Insulation for the double wall of a dryer barrel: 140 °C inside, a 20 °C room, and an outer skin that people can touch and that should stay below 65 °C.

Heights are from the bottom ring's upper face, angles from the front.
- Space: between radii 263.2 and 273.5 mm, 618 mm high. The skin is drawn shut over the insulation.
- Skin seam: at 60° to the left a strap 8° wide takes 1.2 mm of the space. At 58° a row of rivets reaches 3 mm further in, with tails 4.2 mm thick.
- Door frame: 246 mm high and ±24.4° wide, centred at 170.9 mm.
- Air pipe: 69.85 mm, at 90° to the right and 465.9 mm.
- Four spacers, 15.9 mm in diameter, 47.4 mm above and below the pipe's centre and 9.9° to either side.
- Never replaced.
- 800 a year.

A blanket that can be wrapped round the inner wall suits this narrow, curved space. Needled glass-fibre felt stands well over 140 °C. It is cut flat with all its openings and then wrapped.

The space is 10.3 mm deep but only 9.1 mm at the seam's strap, so the felt is 9 mm thick. Felt, air gap and outer surface give about 0.009/0.04 + 0.0012/0.03 + 0.1 = 0.37 m²K/W. Then 120/0.37 = 324 W/m² flows out, and the skin sits some 32 K above the room, at about 52 °C. That is an estimate, to be tested.

The blanket's ends meet at 58° to the left and stay 8 mm apart, so the rivet tails lie between them and do not bunch the felt. The window for the door frame has 1 mm of play all round. The pipe gets a window 72.4 mm square, and the spacers 18 mm holes, which leave 1 mm round each.

The part in build123d (millimetres):

```python
"""Barrel wool. Wrapped round the liner, with windows for the door's frame and the air pipe and holes for the spacers; the rivets' tails lie between its ends."""

import math
from build123d import *

G18 = 1.21
G16 = 1.52
G12 = 2.66
G10 = 3.42
SEAL_T, SEAL_SQUEEZE = 3.5, 1  # silicone sponge of cones and lid
RIM_Z = 475.5
SEAL_Z = RIM_Z + G16 + G18
BARREL_Z = SEAL_Z + SEAL_T - SEAL_SQUEEZE + G10
BARREL_R = 275
LID_TOP = 1110
LID_STANDOFF = G10 + G12  # through the top ring, and as far above it as the lid's stiffener is thick
BARREL_TOP = LID_TOP - G16 - LID_STANDOFF
BARREL_H = BARREL_TOP - BARREL_Z
SEAM_RIVET_AT = -58
LINER_R, WOOL_T, WOOL_GAP = 262, 9, 8  # with the cone and less pipe and diffuser, 153 L struck level: 100 kg at 0.655 kg/L
WOOL_R0, WOOL_R1 = LINER_R + G18, BARREL_R - G16
BLANKET_R = (WOOL_R0 + WOOL_R1 - G18 - WOOL_T) / 2
WOOL_HOLE = 18
DOOR_Z = 655
OPENING_H, OPENING_HALF = 206, 20
FRAME_W = 20
INLET_Z = 950
INLET_BOLT_R = 67
INLET_BORE = 70.4
ADD = Mode.ADD
CUT = Mode.SUBTRACT


def polar(r, angle):
    return r * math.cos(math.radians(angle)), r * math.sin(math.radians(angle))


def circle_of(r, count, start=0, at=(0, 0)):
    """Places evenly spaced on a circle."""
    return [(at[0] + x, at[1] + y) for x, y in (polar(r, start + 360 * k / count) for k in range(count))]


def outline(points):
    """A sketch through corners (u, v) or (u, v, radius)."""
    runs = []
    for before, here, after in zip(points[-1:] + points[:-1], points, points[1:] + points[:1]):
        p = Vector(*here[:2])
        if len(here) > 2 and here[2]:
            a, b = (Vector(*before[:2]) - p).normalized(), (Vector(*after[:2]) - p).normalized()
            r, half = here[2], math.radians(a.get_angle(b)) / 2
            runs.append((p + a * (r / math.tan(half)), p + (a + b).normalized() * (r / math.sin(half) - r), p + b * (r / math.tan(half))))
        else:
            runs.append((p,))
    edges = []
    for run, following in zip(runs, runs[1:] + runs[:1]):
        if len(run) == 3:
            edges.append(Edge.make_three_point_arc(*run))
        if (following[0] - run[-1]).length > 1e-6:
            edges.append(Edge.make_line(run[-1], following[0]))
    return Face(Wire(edges))


def bores(d, locations, reach=10):
    """Holes along the z of each location, to both sides."""
    with Locations(*locations):
        Cylinder(d / 2, 2 * reach, mode=CUT)


def swung(points, first, last, mode=ADD):
    """Revolves a section (r, z) between two angles counted from the front."""
    revolve(Rot(0, 0, first - 90) * (Plane.XZ * outline(points)), Axis.Z, last - first, mode=mode)


def wall(r0, r1, z0, z1):
    return [(r0, z0), (r1, z0), (r1, z1), (r0, z1)]


def frame(origin, x, z):
    return Plane(origin, x_dir=x, z_dir=z).location


def on_barrel(angle, r, z):
    """A place on the barrel: x along the wall toward the heater, y up, z outward."""
    return Rot(0, 0, angle) * frame((0, -r, z), (1, 0, 0), (0, -1, 0))


def inlet_bolts(r, z):
    """The four radial bolts round the air inlet at height z."""
    return [on_barrel(90 + math.degrees(u / BARREL_R), r, z + v) for u, v in circle_of(INLET_BOLT_R, 4, 45)]


def barrel_shell(r0, r1, seam, gap, margin=0, skirt=0):
    """A wall of the barrel with the door's opening; its ends lie a gap apart at the angle seam."""
    z, spread, short = DOOR_Z - BARREL_Z, OPENING_HALF + math.degrees(margin / LINER_R), math.degrees(gap / (r0 + r1))
    swung(wall(r0, r1, -skirt, BARREL_H), seam + short, seam + 360 - short)
    swung(wall(r0 - 1, r1 + 1, z - OPENING_H / 2 - margin, z + OPENING_H / 2 + margin), -spread, spread, CUT)


z, half = INLET_Z - BARREL_Z, INLET_BORE / 2 + 1
with BuildPart() as part:
    barrel_shell(BLANKET_R, BLANKET_R + WOOL_T, SEAM_RIVET_AT, WOOL_GAP, FRAME_W + 1)
    swung(wall(LINER_R, BARREL_R, z - half, z + half), 90 - math.degrees(half / LINER_R), 90 + math.degrees(half / LINER_R), CUT)
    bores(WOOL_HOLE, inlet_bolts(WOOL_R0, z), 25)

result = part.part
```
